- The hollow motor shaft of a robot joint; it drives the gear's wave generator and is held by a brake.
- Positions are z from the joint's output face.
- Wave generator, bonded: Ø16 bore with a 0.5 flat, ending at z = 33.5. Nothing may reach below z = 28.
- Rotary seal for Ø17: z = 34.5 to 37.5, pushed on from the front.
- Ball bearings, 17 x 26 x 5: from z = 38 and from z = 62.
- Magnet rotor, Ø30 bore, bonded: z = 45 to 58.
- Brake hub, Ø16 with a flat: z = 69.5 to 82.5, floating 0.5 each way. Its flat starts at z = 70; before that its bore is round.
- Encoder hub, Ø16 bore: z = 83 to 86.2, held by a set screw.
- A Ø12 tube runs through the whole shaft at output speed.
- Motor 1.6 N m peak, brake 0.62 N m, up to 1,200 rpm.
- Quantity: three a year.

The tube inside and the Ø16 hubs outside leave little metal. A Ø13 bore clears the tube by 0.5 a side and leaves a 1.5 mm wall, or 1.0 under the flats. Torque is no problem: 1.6 N m gives about 3.5 MPa in the round section. Running true and a smooth steel track for the seal, at 1.1 m/s, matter more, so the shaft is 42CrMo4, turned, with journals and ends ground in one holding.

The journals are 17.005 for a light press in the bearings. Shoulders of Ø19.5 back both inner rings, and a Ø33 collar sets the rotor at z = 45. A short cone between the Ø16 end and the Ø17 journal leads the seal's lip on.

One flat at the front drives the wave generator. One at the rear serves both the brake hub and the encoder hub's set screw, so those slide off without breaking a bond. The step at z = 69 gives the brake hub its 0.5 of play.

CAD program (FreeCAD, mm):

```python
"""Rotor shaft 25."""

from math import dist

import FreeCAD as App
import Part
from FreeCAD import Vector

GAP = 1.5  # between links
GLUE = 0.04
SNUG = 0.02  # the play of what centres a rotor, a wave generator or an encoder ring; each is sized to its mate
K5 = 0.005  # a ball bearing's interference on its shaft
BEARINGS = {"6803": (17, 26, 5)}
RING_HEIGHT = 3.2

# J1, J2, J3
seal, roller = (50, 58, 4), (40, 65, 10)
gear_length, tooth_width, boss_height = 17, 7, 3
flange_screw = 5
stator, rotor, bearing, shaft_bore = (42, 68, 20), (30, 41, 13), "6803", 13
rotor_seal, tube_seal = (17, 23, 3), (12, 16, 3)
brake_length = 14

# Z runs from the output flange's face to the encoders.
z_roller = GAP + seal[2] + 1
z_cup = z_roller + roller[2]
z_motor = z_cup + gear_length
z_tube_seal = z_cup + boss_height + flange_screw + 0.5
z_shaft = z_tube_seal + tube_seal[2] + 0.2
z_rotor_seal = z_motor + 1
z_front_bearing = z_rotor_seal + rotor_seal[2] + 0.5
z_web = z_front_bearing + BEARINGS[bearing][2]
z_stator = z_motor + 8
z_tail = z_stator + stator[2] + 2
z_rear_bearing = z_tail - 1.5
z_brake = z_tail + 5
z_encoder = z_brake + brake_length
z_ring = z_encoder + 0.5 + RING_HEIGHT
z_rotor = z_stator + (stator[2] - rotor[2]) / 2
shaft = BEARINGS[bearing][0]
shaft_shoulder, shaft_end = shaft + 2.5, shaft - 1

SHAFT_FLAT = 0.5  # drives the wave generator, the brake's hub and the encoder hub


def chamfered(section):
    """The corners (radius, z) of a turned section given as (diameter, z) or (diameter, z, chamfer)."""
    points, out = [(p[0] / 2, p[1]) for p in section], []
    for k, (corner, point) in enumerate(zip(section, points)):
        if len(corner) == 2:
            out.append(point)
            continue
        for other in (points[k - 1], points[(k + 1) % len(points)]):
            out.append(tuple(a + (b - a) * corner[2] / dist(point, other) for a, b in zip(point, other)))
    return out


def half_section(section):
    points = [Vector(r, 0, z) for r, z in chamfered(section)]
    return Part.Face(Part.makePolygon(points + points[:1]))


def rotor_shaft_section(stock=0.0):
    """stock: what is left on the journals and the ends, which are ground in one holding."""
    journal, seat, end, z_hub = shaft + K5 + stock, rotor[0] - GLUE, shaft_end - SNUG + stock, z_brake + 0.5
    return [(shaft_bore, z_shaft), (end, z_shaft, 0.3), (end, z_motor + 0.2), (journal, z_motor + 1.2), (journal, z_web),
            (shaft_shoulder, z_web), (shaft_shoulder, z_rotor - 1),
            (rotor[0] + 3, z_rotor - 1), (rotor[0] + 3, z_rotor), (seat, z_rotor), (seat, z_rotor + rotor[2], 0.3),
            (shaft_shoulder, z_rotor + rotor[2]), (shaft_shoulder, z_rear_bearing), (journal, z_rear_bearing), (journal, z_hub, 0.2),
            (end, z_hub), (end, z_ring, 0.3), (shaft_bore, z_ring)]


def shaft_flat(diameter, z, length):
    """What a flat takes off that diameter, toward +X."""
    return Part.makeBox(SHAFT_FLAT + 0.2, diameter + 0.4, length,
                        Vector(diameter / 2 - SHAFT_FLAT, -diameter / 2 - 0.2, z))


part = half_section(rotor_shaft_section()).revolve(Vector(0, 0, 0), Vector(0, 0, 1), 360)
part = part.cut(shaft_flat(shaft_end - SNUG, z_motor - tooth_width, tooth_width))
part = part.cut(shaft_flat(shaft_end - SNUG, z_brake + 1, z_ring - z_brake))

result = part
Part.show(result)
```
